Four upright rods guide the lift of a mobile robot and take its side loads. Each is held only at its lower end, by this part.

Datum: the milled seat on the base plate, on the rod's axis.
- Rod: ground, 20 mm, with an M8 thread in its end face.
- Base plate: steel, 7 mm thick at the seat, with a 24 mm bore on the axis; open from below; can be tapped to suit. Nothing may stick out underneath.
- Side load: 250 N from any direction, up to 170 mm above the seat.
- A stop tube, 20.5 mm bore and 36 mm outside, stands on the part 20 mm above the seat. The lift can drive down on it with 6 kN.
- The next housing begins 37 mm from the axis.
- The rods place the whole lift, so they must stand true to the bore.
- 1,200 a year.

Rod and base must share one axis, so socket and spigot are turned on one piece, in free-cutting steel.

The spigot is 23.96 mm for the 24 mm bore. The socket is 20.03 mm and 18 mm deep, and centres the rod, but its 0.03 mm of play would let the rod lean 0.28 mm at 170 mm. The socket's floor holds it upright, so the floor and the rod's end must be faced square. A countersunk M8 screw from below pulls the rod onto that floor. Its head sinks into the spigot, which ends 5 mm below the seat and so stays inside the 7 mm plate.

The side load tips the foot with 250 × 0.17 = 42 N m. A flange 56 mm wide and 8 mm thick spreads that over the seat, with three M5 screws on a 44 mm circle. Their heads pass the 32 mm neck by 1.7 mm, and the flange ends 9 mm short of the next housing. The screws must be M5 × 12: flange and plate are 15 mm together, so an M5 × 16 would stick out 1 mm underneath. The 4 mm of thread left in the steel plate holds over 10 kN; tightening takes about 7 kN, and the tipping pulls a screw with 0.7 kN at most.

The neck's top carries the stop tube: 6,000 N on 400 mm² is 15 MPa.

The part in build123d (millimetres):

```python
"""Rod foot."""

import math
from build123d import *

CLEAR = {3: 3.4, 4: 4.5, 5: 5.5, 6: 6.6, 8: 9}
SINK = {4: 9, 5: 11.2, 8: 18}  # ISO 10642 heads
PILOT_PLAY = 0.04


def polar(r, angle):
    return r * math.cos(math.radians(angle)), r * math.sin(math.radians(angle))


def ring_of(d, count, start=0):
    return [polar(d / 2, start + 360 * k / count) for k in range(count)]


BUSH_D = 32
FOOT_D, FOOT_T, FOOT_H, FOOT_FLOOR, FOOT_PILOT, FOOT_SCREWS = 56, 8, 20, 2, 24, ring_of(44, 3, 90)
ROD_D = 20


def profile(section):
    """A half section of (radius, z) corners, as a face to revolve about Z."""
    with BuildSketch(Plane.XZ) as sketch:
        Polygon(*section, align=None)
    return sketch.sketch


FOOT_SOCKET, FOOT_LOW, FOOT_SPIGOT = ROD_D / 2 + 0.015, -5, (FOOT_PILOT - PILOT_PLAY) / 2
FOOT_SECTION = [
    (SINK[8] / 2, FOOT_LOW), (FOOT_SPIGOT - 0.6, FOOT_LOW), (FOOT_SPIGOT, FOOT_LOW + 0.6), (FOOT_SPIGOT, 0), (FOOT_D / 2 - 0.5, 0), (FOOT_D / 2, 0.5),
    (FOOT_D / 2, FOOT_T - 0.5), (FOOT_D / 2 - 0.5, FOOT_T), (BUSH_D / 2, FOOT_T), (BUSH_D / 2, FOOT_H - 0.5), (BUSH_D / 2 - 0.5, FOOT_H),
    (FOOT_SOCKET + 0.6, FOOT_H), (FOOT_SOCKET, FOOT_H - 0.6), (FOOT_SOCKET, FOOT_FLOOR), (CLEAR[8] / 2, FOOT_FLOOR), (CLEAR[8] / 2, FOOT_LOW + (SINK[8] - CLEAR[8]) / 2),
]

with BuildPart() as foot:
    revolve(profile(FOOT_SECTION))
    with Locations(*FOOT_SCREWS):
        Hole(CLEAR[5] / 2)

result = foot.part
```
